If the control fails, a 140 kg carriage runs into the end of its track at 1 m/s. Your part holds the polyurethane buffer that it hits. Datum: the beam's top surface, and the vertical plane on which the buffer's base sits.

The buffer is 30 mm in diameter with an M8 stud 18 long, its axis 42 above the beam. The beam has four M10 threads, 34 and 58 behind the plane, 14 either side of the buffer's axis. Design for 13 kN along that axis.

A cover frame passes over the part; its opening leaves 61 mm above the beam. Beside the buffer's axis, a rack begins 33 away on one side and a rail 56 away on the other. Each track has one at either end: 240 a year. Chips and coolant are about.

13 kN at 42 mm tries to tip the part over its rear edge, so length behind the buffer matters most. With the base 70 long, the front pair of screws stands 36 mm from that edge and the rear pair 12. Each front screw then takes 13,000 × 42 / (2 × (36 + 12²/36)) = 6.8 kN, which an M10 carries easily.

The base is 28 thick, and a 20 mm upright rises from it to 58, which leaves 3 mm under the passing frame. Where the upright leaves the base, the lever is only 14 mm: 13,000 × 14 / (50 × 20² / 6) = 55 MPa in S235. The width of 50 leaves 8 mm to the rack.

A welded angle would put its seam at that corner. I mill the part from a sawn block instead. The upright's top corners are rounded by 20, the M8 thread goes right through it, and the part is painted.

CAD program (build123d, mm):

```python
"""End stop."""

from collections import namedtuple
from functools import cache
from build123d import *

UP = (0, 0, 1)
DOWN = (0, 0, -1)
RIGHT = (1, 0, 0)
FAR = (0, 1, 0)
NEAR = (0, -1, 0)
PITCH = {3: 0.5, 4: 0.7, 5: 0.8, 6: 1, 8: 1.25, 10: 1.5, 12: 1.75, 16: 2}
CLEAR = {3: 3.4, 4: 4.5, 5: 5.5, 6: 6.6, 8: 9, 10: 11, 12: 13.5, 16: 18}
LEAD_IN = 0.5
TUBE = 200
TUBE_Z = 40
TOP_T = 20
TOP_Z = TUBE_Z + TUBE
BEAM_TOP = TOP_Z + TOP_T
SEAT_DEEP = 2
SEAT_Z = BEAM_TOP - SEAT_DEEP
BLOCK_H = 36
STOP_W = 50
STOP_L = 70
STOP_BASE = 28
STOP_WALL = 20
CARRIAGE_T = 20
CARRIAGE_Z = SEAT_Z + BLOCK_H - SEAT_DEEP
BUFFER_Z = CARRIAGE_Z + CARRIAGE_T / 2


def facing(point, z_dir, x_dir=None):
    """A place at a point with its z axis along a direction."""
    return Plane(point, x_dir or (FAR if z_dir[0] else RIGHT), z_dir).location


def corners(size, at):
    """The four points of a level rectangle."""
    return [(at[0] + i * size[0] / 2, at[1] + j * size[1] / 2, at[2]) for i in (-1, 1) for j in (-1, 1)]


def shape(points):
    """A face through corners (x, y) or (x, y, radius)."""
    face = Face(Wire.make_polygon([p[:2] for p in points]))
    for p in points:
        if p[2:] and p[2]:
            face = face.fillet_2d(p[2], [face.vertices().sort_by_distance((*p[:2], 0))[0]])
    return face


def oblong(x0, x1, y0, y1, r=0):
    return shape([(x0, y0, r), (x1, y0, r), (x1, y1, r), (x0, y1, r)])


def along_y(face, y0, y1, mode=Mode.ADD):
    extrude(Plane.XZ.offset(-y0) * face, y1 - y0, dir=FAR, mode=mode)


def along_z(face, z0, z1, mode=Mode.ADD):
    extrude(Plane.XY.offset(z0) * face, z1 - z0, dir=UP, mode=mode)


Holes = namedtuple("Holes", "kind d depth points way blind fine", defaults=(DOWN, False, 0))


def pitch_of(h):
    return h.fine or PITCH[h.d]


def pilot(h):
    """Diameter and depth of the drilling under a tapped or reamed hole."""
    if h.kind == "tap":
        return round(h.d - pitch_of(h) + 0.01, 1), h.depth + 3 * pitch_of(h)
    return (round(h.d - (0.2 if h.d <= 13 else 0.5), 1), h.depth + 1.5) if h.kind == "ream" else (h.d, h.depth)


def holes(patterns):
    for h in patterns.values():
        r = h.d / 2
        profile = [(0, 0), (r + LEAD_IN, 0), (r, LEAD_IN), (r, h.depth)] if h.kind == "seat" else [(0, 0), (r, 0), (r, h.depth)]
        if h.blind:
            d, depth = pilot(h)
            profile += [(d / 2, h.depth), (d / 2, depth)] * (d < h.d) + [(0, depth + 0.3 * d)]
        else:
            profile += [(0, h.depth)]
        with Locations([facing(p, h.way) for p in h.points]):
            add(Solid.revolve(Plane.XZ * shape(profile), 360, Axis.Z), mode=Mode.SUBTRACT)


STOP_SCREWS = corners((28, 24), (0, -46, STOP_BASE))
STOP_HOLES = {"base screws": Holes("drill", CLEAR[10], STOP_BASE, STOP_SCREWS), "buffer": Holes("tap", 8, STOP_WALL, [(0, 0, BUFFER_Z - BEAM_TOP)], NEAR)}
STOP_H = BUFFER_Z - BEAM_TOP + 16
STOP_FACE = [(-STOP_W / 2, 0), (STOP_W / 2, 0), (STOP_W / 2, STOP_H, 20), (-STOP_W / 2, STOP_H, 20)]


@cache
def make_end_stop():
    with BuildPart() as stop:
        along_y(shape(STOP_FACE), -STOP_WALL, 0)
        along_z(oblong(-STOP_W / 2, STOP_W / 2, -STOP_L, 0), 0, STOP_BASE)
        holes(STOP_HOLES)
    return stop.part


result = make_end_stop()
```
